Design the left half of the handle on a benchtop evaporator. A hand steadies the head by it, and the thumb works the lift switch. The halves meet on a vertical plane; 300 a year.

Datum: column face and the centre line of a metal tang, given as ahead/up in mm.

- Tang: 8 mm thick, 14 high, ending 54 ahead, cross holes at 19/0 and 47/0. Its plate, 7 mm thick and 32 wide, covers -24 to +35 up. The cable comes through it at +15.
- Right half: bosses for 2.9 mm screws in line with the tang holes and at 191/11, 191/72 and 167.5/125.
- Rocker switch: cut-out 30 x 21 mm, centred at 191.5/107 on the parting plane, facing forward and 33 degrees up.
- The head turns above: stay below +38 until 147 ahead, and leave room for fingers beyond.

Somebody may lean on it with 100 N downwards, 205 ahead. Wiped with 70% ethanol.

Two moulded ABS shells give a closed, smooth handle with room for cable and switch. Walls are 2.4 mm, 4 at the foot, with 1 degree of draft away from the parting plane.

The arm runs out below the head, its top at +25, then turns up into a grip 27 mm wide and 29 deep. Up to about +75 its back is 176 mm ahead, which leaves 29 mm for fingers. Its top slants back to face the thumb, and half the switch opening is cut there.

The tang sits between bosses of both halves. With 100 N at the end, the outer tang screw carries 100 x 186 / 28 = 664 N, half of it in this shell. The slim boss alone would see 332 x 4.5 / 24 = 62 MPa, more than ABS stands. A 1.5 mm rib across the full height of the arm braces it: 332 x 7.1 / 296 = 8 MPa.

The screws enter from this side, so it has clearance holes and 3 mm deep wells for the heads.

CAD program (build123d, mm):

```python
"""Handle left: x runs ahead from the column face, y up with the tang's centre line at 259, z outward from the parting plane."""

from math import hypot, radians, sin, tan
from build123d import *

HANDLE_W = 27
PLASTIC_WALL = 2.4
MOUNT_T = 7
MOUNT_W = 32
MOUNT_Z = (235, 294)
TANG_L = 54
TANG_T = 8
TANG_Z = 259
HANDLE_KNEE, HANDLE_TIP = (205, 345), (171, 398)
HANDLE_SIDE = [(-9, 246), (205, 250, 24), (*HANDLE_KNEE, 25), (*HANDLE_TIP, 6), (156, 386, 6), (157, 366, 8), (176, 338, 10), (176, 284, 6), (-9, 284)]
GRIP_SCREWS, TANG_SCREWS = [(167.5, 384), (191, 331), (191, 270)], [(19, TANG_Z), (47, TANG_Z)]
LIFT_ROCKER = (30, 21)


def arcs(points):
    """The profile with each rounded corner worked out as an arc."""
    out = []
    for i, p in enumerate(points):
        if len(p) != 3:
            out.append(p)
            continue
        corner = Vector(p[:2])
        a, b = [(Vector(q[:2]) - corner).normalized() for q in (points[i - 1], points[(i + 1) % len(points)])]
        half = radians(a.get_angle(b)) / 2
        start, end = corner + a * p[2] / tan(half), corner + b * p[2] / tan(half)
        mid = corner + (a + b).normalized() * p[2] * (1 / sin(half) - 1)
        out += [(start.X, start.Y), (end.X, end.Y, mid.X, mid.Y)]
    return out


def path(points, close=False):
    points = arcs(points)
    pairs = zip(points, points[1:] + [points[0][:2]] * close)
    return Wire([Edge.make_three_point_arc(a[:2], b[2:], b[:2]) if len(b) == 4 else Edge.make_line(a[:2], b) for a, b in pairs if hypot(a[0] - b[0], a[1] - b[1]) > 1e-6])


def outline(points):
    face = Face(path(points, close=True))
    return face if face.normal_at().Z > 0 else -face


def turned(section):
    with BuildPart() as body:
        with BuildSketch(Plane.XZ):
            add(section if isinstance(section, Face) else outline(section))
        revolve(axis=Axis.Z)
    return body.part


def solid(points):
    """A profile turned about z and filled to the axis."""
    return turned([(0, points[0][1]), *points, (0, points[-1][1])])


def bored(points, d):
    return turned([(d / 2, points[0][1]), *points, (d / 2, points[-1][1])])


SLANT = (Vector(HANDLE_TIP) - Vector(HANDLE_KNEE)).normalized()
THUMB = Location(Plane(Vector(HANDLE_KNEE) + SLANT * 25, x_dir=SLANT, z_dir=(SLANT.Y, -SLANT.X, 0)))


def handle_body(wall=0):
    """The left half's outside; with a wall, its room."""
    with BuildPart() as body:
        with BuildSketch():
            add(outline(HANDLE_SIDE))
            if wall:
                offset(amount=-wall)
        extrude(amount=HANDLE_W / 2 - wall, taper=1)
        fillet(body.edges().group_by(Axis.Z)[-1].filter_by_position(Axis.X, 0, 300), 3.2 - wall)
        if not wall:
            extrude(outline([(0, MOUNT_Z[0] + 1), (MOUNT_T + 4, MOUNT_Z[0] + 1), (MOUNT_T + 4, MOUNT_Z[1] - 1), (0, MOUNT_Z[1] - 1)]), MOUNT_W / 2, taper=1)
            split(bisect_by=Plane((MOUNT_T, 0, 0), z_dir=(1, 0, -0.01)))
    return body.part


def screw_wells():
    return [Pos(*at, HANDLE_W / 2) * solid([(3, -3), (3.1, 0)]) for at in GRIP_SCREWS + TANG_SCREWS]


def handle_half(hole, depth):
    with BuildPart() as half:
        add(handle_body())
        add(handle_body(PLASTIC_WALL), mode=Mode.SUBTRACT)
        with BuildSketch(Plane.XY.offset(HANDLE_W / 2 - 2)):  # ribs brace the bosses on the tang
            with Locations(*[(x, 265.5) for x, _ in TANG_SCREWS]):
                Rectangle(1.5, 34.4)
            with Locations((TANG_L - 14, TANG_Z)):
                Rectangle(60, 1.5)
        extrude(amount=(TANG_T - HANDLE_W) / 2 + 2, taper=1)
        for places, z in ((GRIP_SCREWS, 0), (TANG_SCREWS, TANG_T / 2)):
            with Locations(*places):
                add(solid([(3.1, z), (3.3, HANDLE_W / 2 - 1)]))
                add(solid([(hole / 2 + 0.01 * depth, 0), (hole / 2, depth)]), mode=Mode.SUBTRACT)
        with BuildSketch(Plane(THUMB)):
            add(outline([(s * (LIFT_ROCKER[0] / 2 + 0.15 * (1 - abs(k))), s * k * LIFT_ROCKER[1] / 2) for s in (-1, 1) for k in (-1, 0, 1)]))
        extrude(amount=4, both=True, mode=Mode.SUBTRACT)
    return half.part


with BuildPart() as half:
    add(handle_half(3.2, HANDLE_W / 2 - 3))
    with Locations(*[(*at, HANDLE_W / 2) for at in GRIP_SCREWS + TANG_SCREWS]):
        add(bored([(4.6, -5), (4.7, -1)], 5))
    add(screw_wells(), mode=Mode.SUBTRACT)

result = half.part
```
